A fan motor's lower cover is a smooth 1 mm steel bowl with nowhere to hold a bearing. This part provides the place.

- It is fixed inside the bowl, centred on a 19 mm hole. The floor is flat to a radius of 18 mm and curves up gently beyond.
- It takes a 6202 bearing, 35 mm outside and 11 mm wide, standing on a wave washer 1.7 mm high that pushes with 60 N.
- The outer ring must slide along the axis but not rattle.
- A 14.7 mm shaft passes through. The shaft and the leads stand still; the cover turns.
- Radial load: about 100 N, when someone presses on a blade tip.
- The bearing must run true to the cover's rim, since the air gap is 0.3 mm.
- Leads cross 15 mm above the floor.
- Needed: 100,000 a year.

Fixing a separate cup into the bowl keeps the cover's outside smooth. It is drawn from 1.5 mm DC01 and welded to the floor. Only then is it bored, true to the cover's rim, so weld distortion is cut away.

The bore is 35 mm to H7: the outer ring slides under the 60 N spring yet has little play. As the ring turns with the cover, a steady sideways load could make it creep round in the bore. The washer pushes with 60 N at a radius of 16 mm. If friction is alike at washer and bore, that holds the ring up to a sideways load of about 60 × 16 / 17.5 = 55 N. The 100 N from a press on a blade can make it creep, but only briefly. The drawn wall starts 0.3 mm a side too small, which leaves stock for boring and a finished wall of about 1.2 mm. A short tapered lead-in guides the bearing.

Height is 14 mm, below the leads. Above the 1.5 mm floor that leaves 12.5 mm for 12.7 mm of washer and bearing, so the ring stands 0.2 mm proud.

The 2 mm corner keeps the contact inside the bowl's flat. The 19 mm hole matches the cover's, so a pin can centre both for welding.

CAD program (CadQuery, mm):

```python
"""Bearing seat."""

import math
import cadquery as cq

FLARE = 0.1  # short walls open by this much toward the rim
SHAFT_HOLE = 19
LEAD_IN, LEAD_SLOPE = 0.5, math.tan(math.radians(30))  # at the mouth of the bearing's bore
BEARING_D = 35
SEAT_T, SEAT_H, SEAT_STOCK, SEAT_CORNER = 1.5, 14, 0.3, 2
SEAT_R = BEARING_D / 2 - SEAT_STOCK + SEAT_T

seat = (
    cq.Workplane("XZ")
    .polyline([(0, 0), (SEAT_R - FLARE, 0), (SEAT_R, SEAT_H), (0, SEAT_H)])
    .close()
    .revolve(360, (0, 0, 0), (0, 1, 0))
    .faces("<Z")
    .edges()
    .fillet(SEAT_CORNER)
)

# H7: the 6202 slides on its wave washer
bore = (
    cq.Workplane("XZ")
    .polyline([
        (0, SEAT_H),
        (BEARING_D / 2 + LEAD_IN * LEAD_SLOPE, SEAT_H),
        (BEARING_D / 2, SEAT_H - LEAD_IN),
        (BEARING_D / 2, SEAT_T),
        (0, SEAT_T),
    ])
    .close()
    .revolve(360, (0, 0, 0), (0, 1, 0))
)
seat = seat.cut(bore)

# the weld jig's pin centres it on the cover's hole
seat = seat.faces("<Z").workplane(origin=(0, 0, 0)).hole(SHAFT_HOLE)

result = seat
```
